Close the top of a throwaway odour-filter cartridge, and give the user something to pull it out by.

The body is an open ABS tray, 234 x 90 mm outside with 14 mm corners and 2.5 mm walls. Its rim is flat and the cover is welded to it for good. Inside, the filter blocks come up to the rim in the middle, but leave a free edge 1.9 mm wide and 3 mm deep along the walls. Measured from the tray's left end, a carrying handle of the tank next door lies across the cover up to 71 mm. There is 40 mm of free height above the rim.

The inside is under a vacuum of up to 15 kPa. The cartridge sits in two rubber seals and is pulled straight up, often with gloves on. 500 a year, and spares on top.

Vacuum bends the plate, and a hand lifts it. I use ABS, since it must weld to an ABS tray, and mould plate and grip together.

The plate is 2.5 mm thick. Taken as simply supported across the 85 mm opening, it sees 0.75 x 0.015 x 85² / 2.5² = 13 MPa at 15 kPa, about a third of what ABS bears.

A lip, 1.6 mm thick and 3 mm deep, drops inside the tray's walls with 0.1 mm of play. It centres the cover for welding and uses the free edge round the blocks.

The grip is an upright fin along the cover's middle, 2.8 mm thick and standing 17.5 mm above the plate, so gloved fingers can pinch it. It starts 79 mm from the left end, 8 mm clear of the tank's handle.

CAD program (build123d, mm):

```python
"""Filter cover. The tray's left end lies at x = 266, its middle line at y = 50 and its rim at z = 400."""

import math
from build123d import *

CUT = Mode.SUBTRACT
SIDE = Plane.XZ  # sketches in x and z; heights run toward -y
FAR = 1000  # past any piece


def tan(degrees):
    return math.tan(math.radians(degrees))


def outline(corners, grow=0.0):
    """A closed outline through corners (x, y) or (x, y, radius), moved outward by grow."""
    points = [Vector(c[0], c[1]) for c in corners]
    hand = math.copysign(1, sum(a.X * b.Y - b.X * a.Y for a, b in zip(points, points[1:] + points[:1])))
    bends = []
    for k, point in enumerate(points):
        before, after = (point - points[k - 1]).normalized(), (points[(k + 1) % len(points)] - point).normalized()
        turn = math.atan2(before.cross(after).Z, before.dot(after))
        out = Vector(before.Y + after.Y, -before.X - after.X).normalized() * hand
        point += out * (grow / math.cos(turn / 2))
        convex = math.copysign(1, turn * hand)
        radius = max(corners[k][2] + grow * convex, 0.3) if len(corners[k]) > 2 and corners[k][2] else 0
        leg = radius * math.tan(abs(turn) / 2)
        bends.append((point - before * leg, point - out * (convex * radius * (1 / math.cos(turn / 2) - 1)), point + after * leg))
    edges = []
    for (start, middle, end), following in zip(bends, bends[1:] + bends[:1]):
        if (end - start).length > 1e-6:
            edges.append(Edge.make_three_point_arc(start, middle, end))
        if (following[0] - end).length > 1e-6:
            edges.append(Edge.make_line(end, following[0]))
    return Wire(edges)


def rect(x0, x1, y0, y1, radius=0):
    return [(x0, y0, radius), (x1, y0, radius), (x1, y1, radius), (x0, y1, radius)]


def prism(corners, h0, h1, draft=0.0, grow=0.0, on=Plane.XY):
    """An outline extruded from height h0 to h1 over a plane; it narrows toward h1 by the draft."""
    first = on.offset(h0) * outline(corners, grow)
    if not draft:
        return Solid.extrude(Face(first), on.z_dir * (h1 - h0))
    return Solid.make_loft([first, on.offset(h1) * outline(corners, grow - abs(h1 - h0) * tan(draft))], ruled=True)


def pad(corners, h0, h1, draft=0.0, grow=0.0, on=Plane.XY):
    add(prism(corners, h0, h1, draft, grow, on))


def pocket(corners, h0, h1, draft=0.0, grow=0.0, on=Plane.XY):
    add(prism(corners, h0, h1, draft, grow, on), mode=CUT)


DRAFT, FINE_DRAFT = 1, 0.6
LINE_Y = 50
FILTER_PLAN = rect(266, 500, LINE_Y - 45, LINE_Y + 45, 14)
FILTER_TOP = 400
FILTER_WALL = 2.5

with BuildPart() as cover:
    pad(FILTER_PLAN, FILTER_TOP, FILTER_TOP + FILTER_WALL, DRAFT)
    pad(FILTER_PLAN, FILTER_TOP, FILTER_TOP - 3, DRAFT, -FILTER_WALL - 0.1)
    pocket(FILTER_PLAN, FILTER_TOP - 3, FILTER_TOP, DRAFT, -FILTER_WALL - 1.7)
    grip = [(345, FILTER_TOP + 1), (353, FILTER_TOP + 20, 8), (412, FILTER_TOP + 20, 8), (420, FILTER_TOP + 1)]
    add(prism(grip, -FAR, FAR, on=SIDE) & prism(rect(340, 425, LINE_Y - 1.4, LINE_Y + 1.4), FILTER_TOP, FILTER_TOP + 21, FINE_DRAFT))

result = cover.part
```
